Design the duct that leads gas from a diffusion pump's body to its vertical outlet tube. Its axis is horizontal; distances are from the pump's vertical axis.
- Body: a shell 510 mm outside, with a 104 mm port.
- Outlet tube: 130 mm outside, its axis at 510 mm, with a 59 mm port.
- A vapour jet leaves a 36 mm nozzle at 242 mm, along the duct's axis. It should fill the duct's far end, so that gas cannot return.
- Oil that condenses must run back to the body.
- A 15 mm cooling tube will be wound on the outside, between 270 and 435 mm.
- A 20 mm water tube passes overhead against the shell, its underside 56 mm above the duct's axis.
- The duct alone carries the outlet tube and the caster below: 700 N upward at 517.5 mm and 286 N horizontally, 284 mm below the duct's axis.
- Vacuum inside; 200 a year.

One taper serves both the jet and the oil. The bore narrows from about 105 mm at the body to about 60 at the outlet tube, so the jet needs to widen only some 3° a side to fill the end. The floor falls 22 mm towards the body, and oil drains back along it.

The blank is 3 mm S235, laser cut, rolled and seam welded, which needs no tooling of its own. The ends are milled after rolling: one is notched to the 510 mm shell, the other to the 130 mm tube. Both then sit closely enough for vacuum-tight welds.

The narrow end is the weakest section. There the caster gives 700 × 0.0725 + 286 × 0.284 = 132 N·m, and 132,000 / (π × 32² × 3) = 14 MPa, so 3 mm is ample. At the body the outside is about 111 mm across, which passes under the water tube.

The part in OpenSCAD (millimetres):

```openscad
// Foreline cone. Both ends are notched to sit on the shell and on the riser, which is the outlet tube.
// Z runs outward along the duct's axis, from 0 at 246 mm from the pump's axis; the pump's vertical lies along Y.

$fn = 96;

BODY_R = 255;
FORE_WALL = 3;
FORE = [[246, 56.5], [458, 32]];  // distance from the pump's axis and outer radius of the cone's ends before they are notched
RISER_Y = 510;
RISER_R = 65;

module cone(r0, r1, h, t) {
    across = t * norm([h, r1 - r0]) / h;
    rotate_extrude()
        polygon([[r0 - across, 0], [r0, 0], [r1, h], [r1 - across, h]]);
}

y0 = FORE[0][0];
r0 = FORE[0][1];
y1 = FORE[1][0];
r1 = FORE[1][1];

difference() {
    cone(r0, r1, y1 - y0, FORE_WALL);
    for (notch = [[0, BODY_R], [RISER_Y, RISER_R]])
        translate([0, 0, notch[0] - y0])
            rotate([-90, 0, 0])
                cylinder(r = notch[1], h = 4 * r0, center = true, $fn = 360);
}
```
